- Service cover over a patrol robot's electronics, opened without tools. 200 a year.
- Datum: middle of the shell, at the hoods' lower edge; x along, y across, z up.
- The hoods' back walls stand at x ±115.
- Beside each wall runs a sponge seal, 10 wide and 6 thick: level on top at z 52.8, then down both flanks at 45 degrees. It wants about 30% of squeeze.
- Hand knobs with M6 studs enter nuts on the 45 degree flanks at x ±73, z 17.
- The outside of the flanks meets z 0 at y ±195. Under each skirt a flat rubber gasket, 1.25 thick when pressed, seals round the nuts; its lower edge lies at z 7.5, measured on the skirt's outside.
- Beside each sponge seal, at x ±99 to ±102, a 3 mm rib, 14 high, is stitch welded under the hatch from skirt to skirt.
- Panel fittings: stop button 22 at (0, 100), sockets 20 at (±37, 88), push buttons 16 at (±75, 102).
- Water that gets outside the seals must drain.
- Rain, sun, gloved hands.

Two bends make this cover: a flat top and a 45 degree skirt on each side, in 2 mm 5052 that matches the seals' shape. Laser and brake suffice for this piece; the two ribs are then welded in.

It is 224 long, which leaves 3 mm to each hood wall. Its top sits at 53, so the underside comes to 51 and presses the sponge in by 1.8, or 30% of its 6 mm. The ribs keep it so: by itself the 2 mm top would bow up between the skirts and lose much of that squeeze. The skirts reach 2 mm below the hoods' lower edge.

Before the knobs are tightened, the hatch rests high on its seals, and the skirt holes lie up to 1.8 mm up the slope from their nuts. Round 7 mm holes would block the studs. The holes are therefore slots, 10 by 7, with the length up the slope: 2 mm of play each way round an M6 stud.

Six 3 mm holes near the foot of each skirt drain it. They lie at z 4, below the gasket, and so open outside the seals. The holes for the fittings are cut in the same blank. Edges are brushed to 0.3 before bending, as this piece is handled most, then powder coated once the ribs are welded in.

The part in FreeCAD (millimetres):

```python
"""Hatch."""

import math
import FreeCAD as App
import Part
from FreeCAD import Vector

SHELL_Z = 318
SHELL_T = 2
FACETS = {0: 341, 45: 334.5, -45: 334.5, 90: 195, -90: 195}  # way that each faces: distance of its lower edge
SLOPE = 45
HATCH_X, HATCH_TOP, HATCH_LOW = 112, 371, 316
KNOB_SLOT = (10, 7)
KNOB_X, KNOB_H, HATCH_WEEPS = 73, 17, [15 * k - 37.5 for k in range(6)]
STOP_AT, SOCKETS_AT, BUTTONS_AT = (0, 100), [(-37, 88), (37, 88)], [(-75, 102), (75, 102)]


def setback(angle, radius):
    return radius * math.tan(math.radians(angle / 2))


def on_slope(facet, along, height):
    """A place on a 45 degree facet of the shell, z outward, y up the slope."""
    turn = App.Placement(Vector(0, 0, 0), App.Rotation(Vector(0, 0, 1), facet))
    tilt = App.Rotation(Vector(0, 1, 0), Vector(-1, 0, 1), Vector(1, 0, 1), "ZXY")
    return turn * App.Placement(Vector(FACETS[facet] - height, along, height), tilt)


def knob_slot(x):
    """A cutter for a slot at that x, long in y, through the sheet below z = 0."""
    length, width = KNOB_SLOT
    r, h, z = width / 2, (length - width) / 2, -2 * SHELL_T
    edges = [
        Part.LineSegment(Vector(x + r, -h, z), Vector(x + r, h, z)),
        Part.Arc(Vector(x + r, h, z), Vector(x, h + r, z), Vector(x - r, h, z)),
        Part.LineSegment(Vector(x - r, h, z), Vector(x - r, -h, z)),
        Part.Arc(Vector(x - r, -h, z), Vector(x, -h - r, z), Vector(x + r, -h, z)),
    ]
    return Part.Face(Part.Wire([e.toShape() for e in edges])).extrude(Vector(0, 0, 3 * SHELL_T))


HATCH_H = HATCH_TOP - SHELL_Z


def make_hatch():
    back = setback(SLOPE, 2 * SHELL_T)
    flat = FACETS[90] - HATCH_H - back
    skirt = (HATCH_TOP - HATCH_LOW) * math.sqrt(2) - back

    def at(s, radius, angle, along=0):
        """A point of the profile: round the bend by that angle, then along the skirt."""
        a = math.radians(angle)
        return Vector(
            -HATCH_X,
            s * (flat + radius * math.sin(a) + along * math.cos(a)),
            HATCH_H - 2 * SHELL_T + radius * math.cos(a) - along * math.sin(a),
        )

    # the bent sheet, drawn from the side: along the outside, then back along the inside
    edges = []
    for s, r, other in ((1, 2 * SHELL_T, SHELL_T), (-1, SHELL_T, 2 * SHELL_T)):
        edges += [
            Part.LineSegment(at(-s, r, SLOPE, skirt), at(-s, r, SLOPE)),
            Part.Arc(at(-s, r, SLOPE), at(-s, r, SLOPE / 2), at(-s, r, 0)),
            Part.LineSegment(at(-s, r, 0), at(s, r, 0)),
            Part.Arc(at(s, r, 0), at(s, r, SLOPE / 2), at(s, r, SLOPE)),
            Part.LineSegment(at(s, r, SLOPE), at(s, r, SLOPE, skirt)),
            Part.LineSegment(at(s, r, SLOPE, skirt), at(s, other, SLOPE, skirt)),
        ]
    profile = Part.Wire([e.toShape() for e in edges])
    hatch = Part.Face(profile).extrude(Vector(2 * HATCH_X, 0, 0))

    cutters = []
    for places, d in (([STOP_AT], 22.3), (SOCKETS_AT, 20.3), (BUTTONS_AT, 16.3)):
        for x, y in places:
            cutters.append(Part.makeCylinder(d / 2, 3 * SHELL_T, Vector(x, y, HATCH_H - 2 * SHELL_T)))
    for s in (1, -1):
        for x in (-KNOB_X, KNOB_X):
            cutters.append(knob_slot(x).transformed(on_slope(90 * s, 0, KNOB_H).toMatrix()))
        for x in HATCH_WEEPS:
            weep = Part.makeCylinder(3 / 2, 3 * SHELL_T, Vector(0, 0, -2 * SHELL_T))
            cutters.append(weep.transformed(on_slope(90 * s, x, 4).toMatrix()))
    return hatch.cut(cutters)


result = make_hatch()
Part.show(result)
```
